- Turns a gear motor's rotation into the pull that shuts a gripper's jaws.
- Motor: 60 rpm, 0.6 N m, peak 0.9. At 0.6 N m the pull must reach 900 N.
- The jaws must stay shut without power. The 12 mm stroke may take 15 s.
- Rear: a coupling with a neck 8 across grips up to 10 mm of the screw.
- Front: a bronze nut, 20 long, starts 1.5 ahead of the coupling's face with the jaws shut and moves 12 forward to open them. A rod end stands 22.1 ahead of that face.
- Coupling and nut will be tapped to the thread chosen here.
- Dry, greased housing; 20 needed a year.

Pull, speed and holding all hang on the pitch. M6 × 1 needs 12 turns for the stroke, so 12 s. At 25% efficiency it pulls 2π × 0.6 × 0.25 / 0.001 = 940 N. Its lead angle of 3.4° is below the friction angle of steel on bronze, so it cannot run back.

M6 also leaves 1 mm of wall in the coupling's neck. At the peak of 0.9 N m the pull is 1,410 N, or 70 MPa on the thread's stress area of 20 mm².

The screw is 31.5 long: 10 in the coupling and 21.5 ahead of it, which stays 0.6 short of the rod end. With the jaws open about 8 mm of nut is still engaged. Retaining compound must lock the screw in the coupling: the torque that opens the jaws can otherwise unscrew it there.

As the place is dry, free-cutting 303 will do. Thread runs from end to end on 6 mm bright rod, which is then parted off; both ends have a 0.7 chamfer to start the tapped parts.

The part in build123d (millimetres):

```python
"""Lead screw. Z points forward; the coupling's front face lies at z = -243."""

import math
from build123d import *

THRUST_BLOCK_Z = (-270, -244)
LEAD_SCREW = 6
NUT_Z = (-241.5, -220.2)


def outline(points, radius=0):
    """A polygon. A third number rounds that corner, or chamfers it if negative."""
    ends = []
    for k, p in enumerate(points):
        r, here = p[2] if len(p) > 2 else radius, Vector(p[:2])
        a, b = ((Vector(q[:2]) - here).normalized() for q in (points[k - 1], points[(k + 1) % len(points)]))
        half = math.radians(a.get_angle(b)) / 2
        back = r / math.tan(half) if r > 0 else -r
        crown = here + (a + b).normalized() * (r / math.sin(half) - r) if r > 0 else None
        ends.append((here + a * back, crown, here + b * back))
    with BuildSketch() as sketch:
        with BuildLine():
            for k, (start, crown, end) in enumerate(ends):
                if (start - ends[k - 1][2]).length > 1e-6:
                    Line(ends[k - 1][2], start)
                if crown is not None:
                    ThreePointArc(start, crown, end)
                elif start != end:
                    Line(start, end)
        make_face()
    return sketch.sketch


def spin(profile, mode=Mode.ADD):
    """Revolves (diameter, z) corners about Z."""
    revolve((Plane.XZ * outline([(p[0] / 2, *p[1:]) for p in profile])).faces(), Axis.Z, mode=mode)


COLLAR_Z = THRUST_BLOCK_Z[1] - 8  # the coupling bears on the thrust bearing here
SCREW_TIP = NUT_Z[1] - 1.3
low = COLLAR_Z - 1
high = SCREW_TIP

with BuildPart() as stud:
    spin([(0, low), (LEAD_SCREW, low, -0.7), (LEAD_SCREW, high, -0.7), (0, high)])

result = stud.part
```
